The middle skirts at both ends of a cart are held only at the foot, and their top edge would give way when somebody kicks it. We want a small support behind the face, two per skirt, that catches the top edge without a screw.

Sizes are z from the floor and depth from the skirt's outer face. The skirt is 1.5 mm sheet with an inner bend radius of 1.5 mm. Its face ends at z 102.4 and its flange's upper side is at z 32. Above it, from z 103, stands a panel that is also 1.5 mm thick. The frame's end plate lies at z 105 to 110, its edge 8 mm deep. The belly plate starts 30 mm deep.

At the nose the support stands between two window panes that are 7.5 mm apart. The skirt goes on from outside with its supports in place, and the panel after it. 800 a year.

Something solid is within reach just above the skirt: the end plate's edge. The stay therefore runs up behind the face and ends in a tongue that stands between the panel and that edge.

The tongue reaches z 109, where it lies 2.5 to 6.5 mm deep. There it has 1.5 mm of play to the end plate and 1 mm to the panel. Its front edge slopes back to the skirt's face, which leaves only 0.14 mm at the panel's lower edge. Paint can fill that; the panel then touches the stay, but still stands flush with the skirt. As the panel comes last, the skirt goes on freely, yet a kick soon lands on the frame.

Below, the stay widens to a foot that ends 24 mm deep on the flange, 6 mm short of the belly plate. This triangle ties face and flange together and keeps the fold from opening. The lower front corner is cut off by 2 mm to clear the skirt's bend.

It is a flat piece of 2 mm DC01 set on edge, which leaves 2.75 mm to the pane on each side. It is laser cut without a fold, and tacked to the skirt before painting.

CAD program (CadQuery, mm):

```python
"""Skirt stay. Welded on edge behind a middle skirt.

Drawn flat: x is the depth from the skirt's outer face, y the height above the floor.
"""

import cadquery as cq

Z_BAND = 103
SKIN = 1.5
SEAM = 0.75
STAY_T = 2
STAY_FOOT = 24
Z_BELLY = 32
Z_SHELF = 105
END_T = 5
END_GAP = 8
Z_END = Z_SHELF + END_T

back, tip = END_GAP - 2 * SEAM, Z_END - 1
stay = (
    cq.Workplane("XY")
    .polyline([
        (SKIN, Z_BELLY + 2),
        (SKIN + 2, Z_BELLY),
        (STAY_FOOT, Z_BELLY),
        (back, Z_BAND),
        (back, tip),
        (SKIN + 1, tip),
        (SKIN, Z_BAND - 1),
    ])
    .close()
    .extrude(STAY_T)
)

result = stay
```
